Body of a hand screw press. Heights are in mm from its sole; x runs back from the screw's axis.

- Load: 8 kN between die and nut, pushing them apart.
- Work reaches at least 30 mm behind the axis at height 35.
- Die holder: 28 mm flange seated at 25, 12.15 mm shank, M6 clamp screw at 15.5.
- Ram: 12.17 mm stem, guided from 74 to 97, in line with the shank within 0.1 mm. Its 23 mm head and a 22 mm spring work above 97.
- Nut: flange seated at 198, 27.8 mm spigot 11 long, then M27 x 2 thread down to 175. M5 lock screw at 190.
- M5 key screw for the ram at 91.5, opposite the lock screw.
- Four 6 mm wood screws at (-36, 0), (46.5, ±29), (108, 0), into a 196.5 x 112 base.
- Two-part sand moulds; 2,000 a year.

I make the frame as one grey iron casting, parted on its centre plane, with 2 degrees of draft and no undercut across that plane. It is enamelled black with the bores masked.

The work must enter from the front and sides, so a single column stands 37.5 mm behind the axis. The cove at its foot leaves 36 mm at die height. The column is 44.5 mm deep and 22.6 mm thick between its panels. Bending and pull at 8 kN come to 72 MPa, without the rear rib.

Two bridges tie the barrel to the column; the upper one, if it worked alone, would see about 100 MPa. The barrel is cast solid. One 12.2 mm bore makes both die socket and ram guide, which keeps them in line. A 24 mm chamber and the nut's thread are opened from the top.

The sole, barrel ends and die seat carry machining stock. Draft makes the lugs slope, so three screws get 15 mm spot faces; the front one is countersunk.

CAD program (CadQuery, mm):

```python
"""Frame."""

import cadquery as cq
from math import radians, sqrt, tan

PLINTH_FRONT = -66.5
PLINTH_BACK = 130
PLINTH_W = 112
DRAFT, EDGE_R, BLEND_R, COVE_R = 2, 1.2, 3, 2.5
STOCK = 3  # machining stock on the casting
FOOT_W, COLUMN_W, RIB_W, BRIDGE_W = 42, 25, 10, 12
FOOT_H, FOOT_BACK = 23, 100
NOSE_X, NOSE_R = -36, 12.5
LUG_H, LUG_X, LUG_Y, LUG_R, LUG_REACH = 17, 46.5, 29, 16, 40
TAIL_X, TAIL_R = 108, 12
MOUNT_D, SINK_D = 6.6, 12.2
SPOT_D, SPOT_Z = 15, 14.2  # the screws' heads sit on spot faces, since the cast lugs slope
SPOTS = [(LUG_X, -LUG_Y), (TAIL_X, 0), (LUG_X, LUG_Y)]
MOUNTS = [(NOSE_X, 0), *SPOTS]
THROAT, COLUMN_BACK, COLUMN_TOP = 37.5, 82, 193.5
PEDESTAL_Z, THROAT_R, BACK_COVE_R = 48.5, 18, 27
SIDE_COVE = [(20, 21.5), (15.2, 28.5, -12), (COLUMN_W / 2, PEDESTAL_Z, -80)]  # (y, z)
WINDOW_TOP, WINDOW_R = 171, 17
BORDER_W, BORDER_H, PANEL_Z = 2.5, 1.2, 49
FIELD_AT, FIELD_D, FIELD_DEPTH = (58, 170), 35, 1
RIB_BACK, RIB_R, RIB_BLEND = 98.5, 1800, 4
BRIDGE_Z, BRIDGE_H, BRIDGE_X, BRIDGE_R = 107, 23, 22, 18
BARREL_TOP, BARREL_END, BARREL_R, HEAD_R = 198, 71, 16, 20.2
BARREL = [
    (0, BARREL_END), (BARREL_R, 88.5, 17.5), (BARREL_R, 95, 4.7), (BARREL_R, 106.5), (BARREL_R, 111.5, 3.6),
    (BARREL_R, 119), (BARREL_R, 125.5, 4.7), (BARREL_R, 152), (17.2, 155.5, -7), (17.2, 162.5, 4.8), (17.2, 163.5), (19, 164.5),
    (HEAD_R, 170.5, 4.3), (HEAD_R, 191.5), (19.5, 197, 3.8), (17, BARREL_TOP), (16, BARREL_TOP + STOCK - 0.6), (0, BARREL_TOP + STOCK),
]
SEAT_D, SEAT_Z = 22, 25  # boss under the die holder
GUIDE_D = 12.2  # ram guide and the standard 12.2 seat for lower dies
MOUTH_Z, OIL_D, OIL_Z = 74, 2, 109  # the barrel's faced nose; the oil hole in its middle ring
CHAMBER_D, CHAMBER_Z = 24, 97
SOCKET_D, SOCKET_L = 28, 12
NUT_M, NUT_PITCH, NUT_TAP_Z, NUT_DRILL_Z = 27, 2, 171.5, 168  # M27 x 2
LOCK_M = 5
LOCK_Z = 190
CLAMP_M = 6
CLAMP_Z = 15.5
KEY_M = 5
KEY_Z = 91.5
KEY_SPOT_D = 8
KEY_SPOT_Y = 15
CROSS_HOLES = [(LOCK_M, LOCK_Z, -1), (OIL_D, OIL_Z, -1), (CLAMP_M, CLAMP_Z, -1), (KEY_M, KEY_Z, 1)]  # size, height, side


def outline(points, plane="XY"):
    """A closed wire through points (u, v) or (u, v, radius of the arc that leads there, + anticlockwise)."""
    sketch = cq.Workplane(plane).moveTo(*points[0])
    for u, v, *radius in points[1:]:
        sketch = sketch.radiusArc((u, v), -radius[0]) if radius else sketch.lineTo(u, v)
    return sketch.close()


def turned(points):
    """The solid that an outline (r, z) sweeps about z."""
    return outline(points, "XZ").revolve(360, (0, 0, 0), (0, 1, 0))


def tapered(points, depth, taper):
    """An outline (x, z), drawn out towards -y and narrowing on the way."""
    base = outline(points).val()
    end = base.offset2D(-depth * tan(radians(taper)), "intersection")[0].moved(cq.Location((0, 0, depth)))
    solid = cq.Solid.makeLoft([base, end])
    return cq.Workplane(obj=solid.moved(cq.Location(cq.Plane.XZ())))


def drafted(points, width):
    """An outline (x, z), drawn out with draft to both sides of the parting."""
    return tapered(points, width / 2, DRAFT).mirror("XZ", union=True)


def web(plan, elevation):
    """A part of the casting: half its plan (x, y), cut to its drafted elevation (x, z), the edges between the two rounded."""
    return (
        outline(plan)
        .extrude(2 * BARREL_TOP)
        .translate((0, 0, -2 * STOCK))
        .intersect(drafted(elevation, PLINTH_W))
        .edges()
        .filter(lambda e: e.positionAt(0.5).y > 1 and e.BoundingBox().zmin > 0 and e.BoundingBox().xlen > 0.5)
        .fillet(EDGE_R)
        .mirror("XZ", union=True)
    )


def is_column_corner(edge):
    """The edges of the half column that are rounded."""
    middle, box = edge.positionAt(0.5), edge.BoundingBox()
    return (box.ymin > 1 and middle.z > FOOT_H and middle.x > 1
            and (middle.z > PEDESTAL_Z + 1 or box.zlen > 1))


def make_column():
    """Coved pedestal, column and upper bridge, with the sunk panel inside its border, and the round field."""
    toe, heel, root, window = THROAT - THROAT_R, RIB_BACK, FOOT_H - 0.3, THROAT - WINDOW_R
    column = drafted([
        (toe, LUG_H), (heel, LUG_H), (heel, root), (COLUMN_BACK, PEDESTAL_Z, -BACK_COVE_R), (COLUMN_BACK, COLUMN_TOP),
        (0, COLUMN_TOP), (0, WINDOW_TOP), (window, WINDOW_TOP), (THROAT, WINDOW_TOP - WINDOW_R, -WINDOW_R),
        (THROAT, root + THROAT_R), (toe, root, -THROAT_R)], FOOT_W)
    section = (
        outline([(0, 0), (SIDE_COVE[0][0], 0), *SIDE_COVE, (COLUMN_W / 2, BARREL_TOP), (0, BARREL_TOP)], "YZ")
        .extrude(2 * FOOT_BACK)
        .translate((-FOOT_BACK, 0, 0))
    )
    column = column.intersect(section).edges().filter(is_column_corner).fillet(EDGE_R)

    front, back, top, low = THROAT + BORDER_W, COLUMN_BACK - BORDER_W, COLUMN_TOP - BORDER_W, WINDOW_TOP + BORDER_W
    panel = tapered([
        (front, PANEL_Z), (back, PANEL_Z), (back, top), (BARREL_R / 2, top), (BARREL_R / 2, low), (window, low),
        (front, WINDOW_TOP - WINDOW_R, -WINDOW_R - BORDER_W)], BORDER_H, 40).translate((0, COLUMN_W / 2, 0))
    floor = cq.Plane((FIELD_AT[0], COLUMN_W / 2 - BORDER_H, FIELD_AT[1]), (1, 0, 0), (0, -1, 0))
    field = cq.Solid.makeCone(FIELD_D / 2, FIELD_D / 2 - FIELD_DEPTH, FIELD_DEPTH).moved(cq.Location(floor))
    return column.cut(panel).cut(cq.Workplane(obj=field)).mirror("XZ", union=True)


def make_casting():
    """The frame as it leaves the sand, with stock on sole, die seat and barrel."""
    side, lean = FOOT_W / 2, tan(radians(DRAFT))
    slab = lambda height: [(PLINTH_FRONT, -STOCK), (PLINTH_BACK, -STOCK), (PLINTH_BACK, height), (PLINTH_FRONT, height)]
    casting = make_column().union(turned(BARREL))
    # rear rib, flared into the column
    root, half = COLUMN_BACK - 1, RIB_W / 2
    elevation = [(root - 5, LUG_H), (RIB_BACK, LUG_H), (COLUMN_BACK + 0.3, COLUMN_TOP - 3, RIB_R), (root - 5, COLUMN_TOP - 3)]
    casting = casting.union(web(
        [(root, 0), (FOOT_BACK, 0), (FOOT_BACK, half), (root + RIB_BLEND, half), (root, half + RIB_BLEND - 1, -RIB_BLEND)], elevation))
    # lower bridge, flared into barrel and column
    near, far, half = BARREL_R - 4, THROAT + 1, BRIDGE_W / 2
    rise = lambda x: BRIDGE_H / 2 + BRIDGE_R - sqrt(BRIDGE_R**2 - (x - BRIDGE_X) ** 2)
    casting = casting.union(web(
        [(near, 0), (far, 0), (far, half + 2.5), (far - 4.5, half, -5), (near + 6, half), (near, half + 2.5, -8.5)],
        [(near - 1, BRIDGE_Z - rise(near - 1)), (far + 1, BRIDGE_Z - rise(far + 1), -BRIDGE_R),
         (far + 1, BRIDGE_Z + rise(far + 1)), (near - 1, BRIDGE_Z + rise(near - 1), -BRIDGE_R)]))
    # foot, round about the die, with its nose
    neck, blend = -sqrt((side + BLEND_R) ** 2 - (NOSE_R + BLEND_R) ** 2), side / (side + BLEND_R)
    casting = casting.union(web(
        [(FOOT_BACK + side * lean, 0), (FOOT_BACK, side - BLEND_R * (1 - lean)), (FOOT_BACK - BLEND_R, side, BLEND_R), (0, side),
         (neck * blend, (NOSE_R + BLEND_R) * blend, side), (neck, NOSE_R, -BLEND_R), (NOSE_X, NOSE_R), (NOSE_X - NOSE_R, 0, NOSE_R)],
        slab(FOOT_H)))
    # side lugs and tail, coved into the foot
    left, right, waist = LUG_X - LUG_R, LUG_X + LUG_R, LUG_REACH - LUG_R + 1
    casting = casting.union(web(
        [(right + 5, 0), (right + 5, side - 2), (right, waist, -6), (LUG_X, LUG_REACH, LUG_R), (left, waist, LUG_R),
         (left - 5, side - 2, -6), (left - 5, 0)], slab(LUG_H)))
    casting = casting.union(web(
        [(TAIL_X + TAIL_R, 0), (TAIL_X, TAIL_R, TAIL_R), (FOOT_BACK + COVE_R, TAIL_R),
         (FOOT_BACK - 0.5, TAIL_R + BLEND_R, -BLEND_R), (FOOT_BACK - 0.5, 0)], slab(LUG_H)))
    cove = lambda u, z: [(u - 1, z - 1), (u + COVE_R, z - 1), (u + COVE_R, z - 0.2), (u - 0.2, z + COVE_R, -COVE_R - 0.3), (u - 1, z + COVE_R)]
    casting = casting.union(drafted(cove(FOOT_BACK + side * lean, LUG_H), 2 * (TAIL_R - EDGE_R)))
    lug_coves = (
        outline(cove(side, LUG_H - side * lean), "YZ")
        .extrude(2 * (LUG_R - EDGE_R))
        .translate((LUG_X - LUG_R + EDGE_R, 0, 0))
        .mirror("XZ", union=True)
    )
    casting = casting.union(lug_coves)
    # boss for the die
    casting = casting.union(turned([
        (0, LUG_H), (SEAT_D / 2 + 2.5, LUG_H), (SEAT_D / 2 + 2.5, FOOT_H - 0.7), (SEAT_D / 2, SEAT_Z, -3),
        (SEAT_D / 2 - 0.5, SEAT_Z + 1.7), (0, SEAT_Z + 2.2)]))
    # blend of the upper bridge into the barrel
    floor = COLUMN_W / 2 - BORDER_H
    junction = sqrt(HEAD_R**2 - floor**2)
    middle = (WINDOW_TOP + COLUMN_TOP) / 2
    return casting.edges(
        cq.selectors.NearestToPointSelector((junction, -floor, middle))
        + cq.selectors.NearestToPointSelector((junction, floor, middle))
    ).fillet(BLEND_R)


def posts(diameter, z, height, points=((0, 0),)):
    """Upright cylinders that stand at height z."""
    return cq.Workplane("XY", origin=(0, 0, z)).pushPoints(list(points)).circle(diameter / 2).extrude(height)


def cross_pin(diameter, y, z, length, side):
    """A cylinder that lies along y and points to one side."""
    return cq.Workplane(obj=cq.Solid.makeCylinder(diameter / 2, length, cq.Vector(0, y, z), cq.Vector(0, side, 0)))


# sole, barrel top and nose, die seat, spot faces
frame = (
    make_casting()
    .intersect(cq.Workplane("XY").box(2 * PLINTH_BACK, PLINTH_W, BARREL_TOP, centered=(True, True, False)))
    .cut(posts(2 * BARREL_R, MOUTH_Z - 2 * STOCK, 2 * STOCK))
    .cut(posts(SEAT_D + 2, SEAT_Z, STOCK))
    .cut(posts(SPOT_D, SPOT_Z, FOOT_H, SPOTS))
    .cut(posts(MOUNT_D, 0, FOOT_H + 1, MOUNTS))
)
# the sink runs on 1 mm above the foot
sink = cq.Solid.makeCone(0, SINK_D / 2 + 1, SINK_D / 2 + 1, cq.Vector(NOSE_X, 0, FOOT_H - SINK_D / 2))
frame = frame.cut(cq.Workplane(obj=sink))

# die socket and ram guide, spring chamber, nut seat
frame = frame.cut(posts(GUIDE_D, 0, BARREL_TOP))
for d, z in ((CHAMBER_D, CHAMBER_Z), (NUT_M - NUT_PITCH, NUT_DRILL_Z), (NUT_M, NUT_TAP_Z), (SOCKET_D, BARREL_TOP - SOCKET_L)):
    frame = frame.cut(posts(d, z, BARREL_TOP - z))

# cross holes
for d, z, side in CROSS_HOLES:
    frame = frame.cut(cross_pin(d, 0, z, FOOT_W, side))
frame = frame.cut(cross_pin(KEY_SPOT_D, KEY_SPOT_Y, KEY_Z, STOCK, 1))

result = cq.Workplane(obj=frame.val().fix())
```
